A laser head is lowered by air on its carriage and must land at the same height every time, as its focus depends on it. This part sits on the carriage and carries the landing point.

- Datum: the left edge of the carriage plate, which is 16 mm thick, at the plate's back face and at landing height.
- The moving plate lands with a 16 mm thick wing. The wing's middle is 48 mm forward of the datum, and it reaches 55 mm out to the left.
- Landing load: about 270 N. The height must be adjustable by a few millimetres and stay set.
- Below the wing, the moving plate's edge passes 2 mm to the right of the datum edge.
- A fixed cover passes 4 mm behind the carriage plate's back face, all along the travel.
- The carriage plate's edge can be drilled and tapped.
- 40 a year.

The height is set by an M8 screw with a lock nut; the block only has to hold that screw upright under the wing. It is sawn from 25 mm thick 6061 flat, 60 × 90 mm, drilled, tapped and anodised.

The block bolts against the carriage plate's left edge, so it stays 2 mm clear of the moving plate. Its back is flush with the carriage plate's, which keeps the 4 mm to the cover. Its top lies 25 mm below landing height, to leave room for the screw's head, nut and adjustment.

The thread is 14 mm out from the edge and 48 mm forward, under the wing's middle, and 24 mm deep.

Only the middle of a 16 mm edge can take M8, so three screws stand in one row, 35 mm apart. The load acts 40 mm in front of them: 270 × 40 / 70 = 154 N fore and aft on each outer screw. With its third of the load, 90 N downward, that makes √(154² + 90²) = 179 N across the screw, which is little.

The part in build123d (millimetres):

```python
"""Stop block. X runs to the right, Y to the back, Z up; the brief's datum lies at (-70, -72, 5)."""

from collections import namedtuple
from build123d import *

X, Y, Z = Vector(1, 0, 0), Vector(0, 1, 0), Vector(0, 0, 1)
CUT = Mode.SUBTRACT


def span(size, mid=0):
    return (mid - size / 2, mid + size / 2)


def row(count, pitch, mid=0):
    return [mid + (k - (count - 1) / 2) * pitch for k in range(count)]


def grid(us, vs):
    return [(u, v) for u in us for v in vs]


G14 = 13.16  # G1/4 pipe thread, ISO 228
PITCH = {4: 0.7, 5: 0.8, 6: 1, 8: 1.25, 10: 1.5, 12: 1.75, G14: 1.337, 16: 2, 20: 2.5, 24: 3}
CLEAR = {4: 4.5, 5: 5.5, 6: 6.6, 8: 9, 10: 11, 12: 13.5, 16: 18, 20: 22}
Guide = namedtuple("Guide", "width height screw block_l block_w block_h block_pitch")
GUIDE_15 = Guide(15, 15, 4, 40, 34, 24, 26)
SADDLE_Y = (-72, -52, -30, -3)
CARRIAGE_W = 140
CARRIAGE_T = 16
CARRIAGE_FACE = SADDLE_Y[0] - CARRIAGE_T
LIFT_BACK = CARRIAGE_FACE - GUIDE_15.block_h
STOP_BLOCK, STOP_BLOCK_Z = (25, 60, 90), -65
STOP_BLOCK_SCREWS = grid([CARRIAGE_FACE + CARRIAGE_T / 2], row(3, 35, STOP_BLOCK_Z))
STOP_SCREW = [(-CARRIAGE_W / 2 - 14, LIFT_BACK - CARRIAGE_T / 2)]


def spots(way, level, pattern):
    axis = [abs(c) for c in way].index(1)
    return [Plane((*p[:axis], level, *p[axis:]), x_dir=Y if axis == 0 else X, z_dir=way).location for p in pattern]


STANDING = (Align.CENTER, Align.CENTER, Align.MIN)


def block(xs, ys, zs, mode=Mode.ADD):
    with Locations((min(xs), min(ys), min(zs))):
        Box(*(abs(b - a) for a, b in (xs, ys, zs)), align=(Align.MIN,) * 3, mode=mode)


def boss(way, level, pattern, d, length, mode=Mode.ADD):
    with Locations(*spots(way, level, pattern)):
        Cylinder(d / 2, length, align=STANDING, mode=mode)


def cone(way, level, pattern, d0, d1, length, mode=Mode.ADD):
    with Locations(*spots(way, level, pattern)):
        Cone(d0 / 2, d1 / 2, length, align=STANDING, mode=mode)


def hole(way, level, pattern, d, depth):
    boss(way, level, pattern, d, depth, CUT)


def core_of(d, pitch=None):
    return round(d - (pitch or PITCH[d]) + 0.01, 1)


def blind_thread(way, level, pattern, d, depth):
    drilled = depth + 3 * PITCH[d]
    hole(way, level, pattern, d, depth)
    hole(way, level, pattern, core_of(d), drilled)
    cone(way, level + sum(way) * drilled, pattern, core_of(d), 0, 0.3 * core_of(d), CUT)


edge = -CARRIAGE_W / 2
with BuildPart() as p:
    block((edge - STOP_BLOCK[0], edge), (SADDLE_Y[0] - STOP_BLOCK[1], SADDLE_Y[0]), span(STOP_BLOCK[2], STOP_BLOCK_Z))
    hole(-X, edge, STOP_BLOCK_SCREWS, CLEAR[8], STOP_BLOCK[0])
    blind_thread(-Z, STOP_BLOCK_Z + STOP_BLOCK[2] / 2, STOP_SCREW, 8, 24)

result = p.part
```
